This is the duct round the axial impeller of a pool robot. Zero is the hood's seat, on the pump's axis, z up.

The seat has an 80 mm hole. A screwed-on cover presses down at +8 mm, round a 64 mm outlet; its screw bosses leave 45 mm of radius. The impeller is 61 mm across, its blades lie between -28 and -11 mm, and it draws from below. The deck under it is at -52 mm; a hexagon on it, 32.3 mm to its corners, reaches -48 mm.

An 8.5 mm cable tail curves past the inlet and must never reach the blades. With the cover's screws on x, the cable leaves through (0, 96, 7), 11° from +y toward -x and rising at 31°, in a 14 mm guard. Close the rest of the 15.2 mm wide slot under it, or water bypasses the filter. Chlorine, some sun; 20,000 a year.

Three jobs fall to one moulding: duct, cable fence and slot cover. ASA stands the water and what sun comes through the outlet.

The bore is 64 mm at the top, flush with the outlet, leaves about 2 mm round the blades and flares at its lower edge.

An 87 mm flange lies on the seat and a 79.6 mm ring under it centres the tube in the hole. The cover presses on the tube's top, so it needs no screws of its own.

Eight legs, 6 mm wide, reach down to 2 mm above the deck. The gaps of about 20 mm let water through, while a cable that curves past rests on the legs and stays out. They stand just outside the hexagon's corners.

A tongue 2.5 mm thick and 23 mm wide covers the slot and ends in a hollow round the cable's guard. A key of 14.6 mm under it sits in the slot and stops the tube from turning.

The model, in CadQuery:

```python
"""Impeller tube. The duct round the impeller, clamped between the hood's seat, which lies at z = 200 here, and the cover. Its legs fence the inlet against the cable,
and its tongue shuts the cable's slot."""

import math
import cadquery as cq

DRAFT, LONG_DRAFT = 1.0, 0.6  # degrees, on short and on deep walls
SEAT_Z, SEAT_HOLE = 200, 80  # under the cover
OUTLET_D = 64
VANE_Z = 208
GUARD_LEGS, GUARD_LEG_Z = 8, 150  # round the pump's inlet
IMPELLER_Z = 170
ENTRY_AT = (0, 96, 207)
ENTRY_WAY = (-0.16, 0.84, 0.52)
GUARD_D = 14
SLOT_W = 15.2
ENTRY = cq.Vector(ENTRY_WAY).normalized()
SLOT = cq.Plane((*ENTRY_AT[:2], 0), (ENTRY.y, -ENTRY.x, 0), (0, 0, 1))  # its y lies under the cable


def tan(degrees):
    return math.tan(math.radians(degrees))


def slab(w, l, r, z0, z1, draft=DRAFT, at=(0, 0), on="XY"):
    """A block with corner radius r, w by l at z0 and narrowing by the draft toward z1."""
    def outline(less):
        sketch = cq.Sketch().rect(w - 2 * less, l - 2 * less)
        return sketch.vertices().fillet(r - less).reset() if r else sketch

    end = outline(abs(z1 - z0) * tan(draft)).moved(cq.Location((0, 0, z1 - z0)))
    return cq.Workplane(on).workplane(offset=z0).center(*at).placeSketch(outline(0), end).loft(ruled=True)


def oval(a, b, z0, z1, draft=DRAFT, at=(0, 0), on="XY"):
    less = abs(z1 - z0) * tan(draft)
    return (
        cq.Workplane(on).workplane(offset=z0).center(*at).ellipse(a, b)
        .workplane(offset=z1 - z0).ellipse(a - less, b - less)
        .loft(ruled=True)
    )


r, pilot, flange = OUTLET_D / 2, SEAT_HOLE / 2 - 0.2, SEAT_HOLE / 2 + 3.5
top, run = SEAT_Z + 2.5, math.hypot(ENTRY.x, ENTRY.y)
cable = (top - ENTRY_AT[2]) * run / ENTRY.z  # where the cable passes the tongue's top

tongue = (
    slab(SLOT_W + 8, 48, 2, SEAT_Z, top, at=(0, cable - 28), on=SLOT)
    .union(slab(SLOT_W - 0.6, 14, 2, SEAT_Z, SEAT_Z - 2, at=(0, cable - 39), on=SLOT))  # a key in the slot
    .cut(oval(GUARD_D / 2 + 0.6, GUARD_D / 2 / ENTRY.z + 5.5, SEAT_Z, top, -DRAFT, at=(0, cable), on=SLOT))
)
duct = (
    cq.Workplane("XZ")
    .polyline([
        (r, VANE_Z), (r + 2.3, VANE_Z), (r + 2.5, top), (flange - 0.04, top), (flange, SEAT_Z), (pilot, SEAT_Z),
        (pilot - 0.1, SEAT_Z - 2.5), (pilot - 0.6, SEAT_Z - 3), (pilot - 1.9, SEAT_Z - 3), (pilot - 2, SEAT_Z), (r + 3.3, SEAT_Z),
        (r + 2.9, IMPELLER_Z), (r + 1.8, IMPELLER_Z), (r + 0.4, IMPELLER_Z + 3)])
    .close()
    .revolve(360, (0, 0, 0), (0, 1, 0))
)
leg = slab(2.2, 6, 0, IMPELLER_Z + 3, GUARD_LEG_Z, LONG_DRAFT).val()
legs = (
    cq.Workplane("XY")
    .polarArray(r + 1.6, 180 / GUARD_LEGS, 360, GUARD_LEGS)
    .eachpoint(lambda loc: leg.moved(loc), True)
)

result = tongue.union(duct).union(legs)
```
